Please design the link of a robot's track. Links hinge to each other at 7.6 mm pitch and run indoors, in dust, over a sprocket and an idler. Distances are from the chassis side wall, outward.

- Hinge pin: 1.2 mm steel, pushed in from the wall's side. The underside of its head stops at 5.7 mm and its tip at 45.2. The first 2 mm under the head are knurled to 1.6 ±0.02 mm and must grip one link; the next link swings freely.
- Sprocket: 20 teeth on each of two rings, at 15.0 to 17.5 mm and 42.4 to 44.9 mm. The pins run at 24.3 mm radius.
- Idler: 48 mm across, with two rims at 15.95 to 23.85 mm and 37.05 to 44.95 mm. The groove between them must guide the track.

Stay between 2 and 50 mm from the wall. A stalled motor pulls 3.3 N. The links fold 18 degrees round the sprocket. We use 384,000 a year.

At 384,000 a year this has to leave the mould finished, hinge bores included. Acetal slides well on a steel pin and is tough in thin sections. The mould parts through both pin axes, and a side core from each edge forms the bores.

Five lugs on the link's own pin alternate with four knuckles of the link behind, so the pull is shared along the pin. Lugs and knuckles are 3.2 mm across. The bores are 1.3 and 1.35 mm at their narrowest, free on the 1.2 mm pin. Only the first lug is a 1.5 mm seat, which the knurl bites into.

The teeth push on the second and last lugs, so a window is left open round the inner ring. Two horns, which reach 6.2 mm above the pin's axis, run in the idler's groove with 0.65 mm of room each side, and their tips lean away from the rims. A cross bar 4.5 mm deep under the pin forms the tread.

CAD program (build123d, mm):

```python
"""Track link: x runs outward from its inner edge, which is 3.7 from the chassis side wall. Its own pin is on the x axis, the next pin at y = PITCH, the tread toward -z."""

from math import radians, tan
from build123d import *

UP = (Align.CENTER, Align.CENTER, Align.MIN)
SIDES = (1, -1)
DRAFT = 1.0
SLOPE = tan(radians(DRAFT))
PITCH = 7.6
TRACK_W = 42.0
TREAD_H, BAR_W, BAR_START, BAR_END_R = 4.5, 2.2, 2.0, 3.8
NOTCHES, NOTCH_W, NOTCH_H = (12.6, 21.7, 31.8), 2.8, 0.9
EYE_R, EYE_PLAY = 1.6, 0.2
KNUCKLES = ((5.6, 9.4), (15.6, 19.2), (24.2, 29.2), (34.4, 37.6))
KNUCKLE_FLARES = ((2.0, 0.7), (0.7, 1.1), (0.7, 1.1), (1.5, 0.6))
WEB_IN, WEB_OUT, WEB_END, HOOD_END, FIN_START = 0.3, 0.7, 5.3, 3.6, 1.6
RIB_T = 0.8  # the thinnest wall that fills
RIB_H, RIB_END, LIP_H, FIN_PAD_W, FIN_PAD_H = 2.7, 5.9, 1.7, 1.8, 1.2
DIMPLE_X, DIMPLE_D, DIMPLE_H = 24.4, 1.4, 0.2
HORNS, HORN_Y = NOTCHES[1:], 3.6
HORN_SECTIONS = ((WEB_IN, 1.8, 3.4, 0), (3.6, 1.6, 2.3, 0), (6.2, 0.8, 1.5, 0.3))  # height, width, length and lean toward the other horn
KNURL_SEAT = 1.5
SEAT_LEAD = 0.15
LUG_BORE, KNUCKLE_BORE, BORE_DRAFT = 1.3, 1.35, 0.5  # the bores at their narrowest, in the middle of the link
BORE_RUN_OUT = 1.0  # each bore's core pin ends in the steel beyond its last eye
KNUCKLE_SET = 0.05  # the knuckle's bore is set back so that its play stretches the track less
LUGS = tuple(zip((BAR_START, *(b + EYE_PLAY for a, b in KNUCKLES)), (*(a - EYE_PLAY for a, b in KNUCKLES), TRACK_W)))


def outline(points, plane=Plane.XZ):
    """A closed profile of straight lines."""
    with BuildSketch(plane) as profile:
        with BuildLine():
            Polyline(*points, close=True)
        make_face()
    return profile.sketch


def knuckle_pocket(a, b):
    """The room in the top of the cross bar for the knuckle of the link behind, which runs from a to b."""
    r = EYE_R + EYE_PLAY
    start, end, lean = a - EYE_PLAY, b + EYE_PLAY, r * SLOPE
    with BuildPart() as pocket:
        with BuildSketch(Plane.YZ):
            Circle(r)
            Rectangle(2 * r, r, align=(Align.CENTER, Align.MIN))
            Rectangle(r, 2 * r, align=(Align.MAX, Align.CENTER))
        extrude(amount=TRACK_W)
        extrude(outline([(start + lean, -r), (end - lean, -r), (end + lean, r), (start - lean, r)]), PITCH, both=True, mode=Mode.INTERSECT)
    return pocket.part


def hinge_bore(eyes, d, y, edge, seat=()):
    """The bore through a row of eyes: it widens from d in each eye on its way to the edge, and may end in a seat of (x, r) points."""
    way, r = 1 if edge > eyes[0][0] else -1, d / 2
    spans = [(a - EYE_PLAY / 2, b + EYE_PLAY / 2)[::way] for a, b in eyes[::way]]
    start = spans[0][0] - way * BORE_RUN_OUT
    wall = [(start, r)]
    for a, b in spans:
        wall.append((a, r))
        r += abs(b - a) * tan(radians(BORE_DRAFT))
        wall.append((b, r))
    wall += seat
    with BuildPart() as bore:
        revolve(outline([(start, 0), *wall, (edge, wall[-1][1]), (edge, 0)], Plane((0, y, 0))), Axis((0, y, 0), (1, 0, 0)))
    return bore.part


def inner_bores(edge):
    """Three lugs and two knuckles open toward the inner edge. The pin enters here, and its knurl grips in the first lug."""
    r = KNURL_SEAT / 2
    seat = [(LUGS[0][1] + BORE_RUN_OUT, r), (BAR_START + SEAT_LEAD, r), (BAR_START, r + SEAT_LEAD)]
    return [hinge_bore(LUGS[1:3], LUG_BORE, 0, edge, seat), hinge_bore(KNUCKLES[:2], KNUCKLE_BORE, PITCH - KNUCKLE_SET, edge)]


def outer_bores(edge):
    """Two lugs and two knuckles open toward the outer edge."""
    return [hinge_bore(LUGS[3:], LUG_BORE, 0, edge), hinge_bore(KNUCKLES[2:], KNUCKLE_BORE, PITCH - KNUCKLE_SET, edge)]


def knuckle(a, b, left, right):
    """An eye round the next pin, from a to b, on an arm that flares toward the cross bar and is dished between its ribs."""
    half, far = BAR_W / 2, PITCH + 2 * EYE_R
    side = [(0, WEB_IN), (0, -RIB_H), (RIB_END - (RIB_H - EYE_R) * SLOPE, -RIB_H), (RIB_END, -EYE_R), (PITCH, -EYE_R), (PITCH, WEB_IN)]
    dish = [(a - left + RIB_T, half / 2), (b + right - RIB_T, half / 2), (b - RIB_T, RIB_END - RIB_T), (a + RIB_T, RIB_END - RIB_T)]
    floor = [(half - RIB_H * SLOPE, -RIB_H), (HOOD_END, -WEB_OUT), (RIB_END, -WEB_OUT), (RIB_END, -RIB_H)]
    with BuildPart() as arm:
        # The flanks are drafted both ways from the pins' plane
        for z in (-TREAD_H, 0, TREAD_H):
            start, end = a + abs(z) * SLOPE, b - abs(z) * SLOPE
            add(outline([(start - left, half / 2), (end + right, half / 2), (end, WEB_END), (end, far), (start, far), (start, WEB_END)], Plane.XY.offset(z)))
        loft(ruled=True)
        with BuildSketch(Plane.YZ):
            add(outline(side, Plane.XY))
            with Locations((PITCH, 0)):
                Circle(EYE_R)
        extrude(amount=TRACK_W, mode=Mode.INTERSECT)
        with BuildPart(mode=Mode.SUBTRACT):
            extrude(outline(dish, Plane.XY.offset(-RIB_H)), RIB_H, taper=DRAFT)
            extrude(outline(floor, Plane.YZ), TRACK_W, dir=(1, 0, 0), mode=Mode.INTERSECT)
    return arm.part


half, lean, lap = BAR_W / 2, TREAD_H * SLOPE, RIB_T / 2
gaps = [(b - lap, a + lap) for (_, b), (a, _) in zip(KNUCKLES, KNUCKLES[1:])]
fin_end, lip_start = KNUCKLES[0][0] + lap, WEB_END - RIB_T
with BuildPart() as link:
    # Cross bar with rounded ends, three notches and a dimple
    extrude(outline([(-half, 0), (half, 0), (half - lean, -TREAD_H), (lean - half, -TREAD_H)], Plane.YZ), TRACK_W, dir=(1, 0, 0))
    with BuildSketch(Plane.XZ) as face:
        with Locations((BAR_START, -TREAD_H)):
            Rectangle(TRACK_W - BAR_START, TREAD_H, align=Align.MIN)
        fillet(face.vertices().group_by(Axis.Y)[0], BAR_END_R)
        with Locations(*[(x, -TREAD_H) for x in NOTCHES]):
            Rectangle(NOTCH_W, 2 * NOTCH_H, mode=Mode.SUBTRACT)
    extrude(amount=BAR_W, both=True, mode=Mode.INTERSECT)
    with Locations((DIMPLE_X, 0, -TREAD_H)):
        Cone(DIMPLE_D / 2, DIMPLE_D / 2 - DIMPLE_H, DIMPLE_H, align=UP, mode=Mode.SUBTRACT)
    # A barrel round the link's own pin; the pockets part it into five lugs, of which the sprocket's teeth drive the second and the last
    with BuildSketch(Plane.YZ.offset(BAR_START)):
        Circle(EYE_R)
    extrude(amount=TRACK_W - BAR_START)
    # Webs: the inner one runs out as a fin with a raised pad and rib, the two middle ones end in a lip
    with BuildSketch(Plane.XY.offset(WEB_IN)):
        with Locations((0, FIN_START)):
            Rectangle(fin_end, WEB_END - FIN_START, align=Align.MIN)
        for a, b in ((BAR_START, fin_end), *gaps[1:]):
            with Locations((a, 0)):
                Rectangle(b - a, WEB_END, align=Align.MIN)
    extrude(amount=-WEB_IN - WEB_OUT)
    pad = [(0, FIN_START), (FIN_PAD_W, FIN_START), (FIN_PAD_W, lip_start), (fin_end, lip_start), (fin_end, WEB_END), (0, WEB_END)]
    extrude(outline(pad, Plane.XY.offset(-WEB_OUT)), WEB_OUT - FIN_PAD_H, taper=DRAFT)
    # The lips, and the bridge over the window of the inner teeth
    for (a, b), (top, bottom) in zip(gaps, ((LIP_H, RIB_H), (WEB_OUT, LIP_H), (WEB_OUT, LIP_H))):
        with BuildSketch(Plane.XY.offset(-top)):
            with Locations((a, lip_start)):
                Rectangle(b - a, RIB_T, align=Align.MIN)
        extrude(amount=top - bottom, taper=DRAFT)
    for (a, b), flares in zip(KNUCKLES, KNUCKLE_FLARES):
        add(knuckle(a, b, *flares))
        add(knuckle_pocket(a, b), mode=Mode.SUBTRACT)
    # Guide horns, which run between the idler's rims; their tips are pointed away from the rims
    for x, way in zip(HORNS, SIDES):
        for z, width, length, inward in HORN_SECTIONS:
            with BuildSketch(Plane.XY.offset(z)):
                with Locations((x + way * inward, HORN_Y)):
                    Rectangle(width, length)
        loft(ruled=True)
    add(inner_bores(0) + outer_bores(TRACK_W + BORE_RUN_OUT), mode=Mode.SUBTRACT)

result = link.part
```
